The small air cylinder that drives a rivet loader needs a front mounting. Your part goes on the flat end of an aluminium mount, held by two M3 screws 19 mm apart, one above the other. Take the midpoint between them as zero; "out" is away from the gun.

The cylinder's nose, 10 mm across with an M10 × 1 thread, is 14.5 mm out and 21 mm up. It is 11.5 mm long and must also take a 1.6 mm washer and a 5 mm nut. A sliding rail, 14 mm high and 5.2 mm thick, passes through at 12.9 mm out, level with zero, and must not touch.

The cylinder pushes and pulls with up to 55 N, tens of times a minute. Inward, a steel wedge begins at 6.5 mm. Moving parts come within 9 mm of the mount's face. Indoor use; 600 a year.

Cylinder, rail and screws all cross one plane, so a flat plate does the job. It is laser cut from 2 mm stainless 304, with no bends and no coating. Two millimetres plus washer and nut use 8.6 of the nose's 11.5 mm.

The cylinder pulls above the screws, so bending decides the thickness. From the upper screw the nose is 14.5 mm out and 11.5 mm up, so 55 N acts 18.5 mm away, or 1.02 N·m. Square to that line, the plate has about 19 mm left between its edge and the rail's window after the hole, which gives some 80 MPa. 304 yields at about 210 MPa, but the load reverses tens of times a minute, so fatigue sets the limit. At the edge of the screw hole the stress can double, to 160 MPa. Smooth 304 endures about 240 MPa, and a laser-cut edge perhaps three quarters of that, 180 MPa, so 2 mm is enough, with little to spare.

The nose hole is 10.3 mm. The rail's window is 15.6 by 6.8 mm, so the rail has 0.8 mm of air on every side, and still about 0.4 mm if the plate shifts and twists as far as its 3.4 mm screw holes allow.

The outline tapers from the mount's width up to the cylinder, with 6 mm radii on the upper corners. Its inner edge stops 0.3 mm short of the wedge.

The model, in build123d:

```python
"""Front bracket.

x runs toward the gun, y up, and z = 0 lies on the mount's face.
The midpoint between the two screws is at x = -36.5, y = 0.
"""

from build123d import *

RAIL_Y = -52
RAIL_W = 14
RAIL_H = 5.2
MOUNT_Y = -30
FRONT_BOLT_Y = -36.5
FRONT_BOLT_W = 9.5
BRACKET_T = 2
CYL_Y = -51
CYL_W = 21
CYL_NOSE = 10

with BuildPart() as bracket:  # names in _Y are measured along x, names in _W along y
    with BuildSketch() as outline:
        Polygon((-62, -5), (-61, -8.5), (-48.5, -13.5), (MOUNT_Y - 0.3, -13.5), (MOUNT_Y - 0.3, 13.5), (CYL_Y + 3, CYL_W + 9), (CYL_Y - 7.5, CYL_W + 6), align=None)
        fillet(outline.vertices().sort_by(Axis.Y)[-2:], 6)
        with Locations((CYL_Y, CYL_W)):
            Circle(CYL_NOSE / 2 + 0.15, mode=Mode.SUBTRACT)
        with Locations((RAIL_Y + RAIL_H / 2, 0)):
            RectangleRounded(RAIL_H + 1.6, RAIL_W + 1.6, 1, mode=Mode.SUBTRACT)
        with Locations(*[(FRONT_BOLT_Y, s * FRONT_BOLT_W) for s in (1, -1)]):
            Circle(1.7, mode=Mode.SUBTRACT)
    extrude(amount=BRACKET_T)

result = bracket.part
```
